A sheet is needed to close the rear of a framed mirror and keep the glass in its rebate. No screw may touch the glass.

Datum: the middle of the frame's opening, on its back face.

- The frame has a recess 894 wide, 854 high and 11 deep for this part, with its corners relieved.
- Inside that lies the glass rebate, 854 x 814, leaving a ledge 20 mm wide all round. The frame is 14 mm thick under the ledge.
- The glass's rear face lies 2 mm below the ledge. Twelve foam pads, 3 mm thick, sit on it and are to be pressed to 2 mm.
- The glass weighs 6.9 kg and leans back 5°.
- Unseen, in a dry bedroom; must come off if the glass breaks.
- 120 a year, at low cost.

The backing carries little. At a 5° lean the glass presses on it with 6.9 x 9.81 x sin 5° = 6 N, plus the squeeze of the pads. A 3 mm MDF sheet is enough, sawn to size and left bare since nobody sees it.

At 892 x 852 it has 1 mm of room on every side of the recess. Lying on the ledge, it presses the pads from 3 mm to 2.

Twelve screws, three along each edge, hold it down and let it come off again. They stand 9 mm in from the edge, near the middle of the 20 mm ledge and 10 mm outside the glass rebate. A 3 x 14 screw goes 11 mm into the frame and stops 3 mm short of its painted face. The holes are countersunk.

The model, in OpenSCAD:

```openscad
// Mirror backing.
//
// Origin: the middle of its front face, which lies on the ledge, 11 mm in front of the brief's datum. y points out of the mirror's back, z up along it.

$fn = 96;

FRAME_W = 1030;
FRAME_H = 990;
BORDER = 100;
SIGHT_W = FRAME_W - 2 * BORDER;
SIGHT_H = FRAME_H - 2 * BORDER;
BACKING_T = 3;
BACKING_LAP = 31;
BACKING_EDGE = 9;
BACKING_SPOTS = [-300, 0, 300];
BACKING_SCREW = [3, 14];
CLEAR = [[3, 3.2], [4, 4.5], [5, 5.5]];
BOTH = [-1, 1];
BACKING_OUT = BACKING_LAP - BACKING_EDGE;
eps = 0.01;

// The places of the backing's screws, or of the pads beside them, so far outside the sight edge.
function round_glass(out) = [
    for (s = BOTH, u = BACKING_SPOTS)
        each [[u, s * (SIGHT_H / 2 + out)], [s * (SIGHT_W / 2 + out), u]]
];

// A through hole along z with a 90 degree countersink that opens at z = t.
module csk_hole(d, csk_d, t) {
    r = d / 2;
    csk_r = csk_d / 2;
    rotate_extrude()
        polygon([
            [0, -eps],
            [r, -eps],
            [r, t - (csk_r - r)],
            [csk_r + eps, t + eps],
            [0, t + eps]
        ]);
}

module backing() {
    width = SIGHT_W + 2 * BACKING_LAP;
    height = SIGHT_H + 2 * BACKING_LAP;
    difference() {
        translate([-width / 2, 0, -height / 2])
            cube([width, BACKING_T, height]);
        for (p = round_glass(BACKING_OUT))
            translate([p[0], 0, p[1]])
                rotate([-90, 0, 0])
                    csk_hole(lookup(BACKING_SCREW[0], CLEAR), 2 * BACKING_SCREW[0], BACKING_T);
    }
}

backing();
```
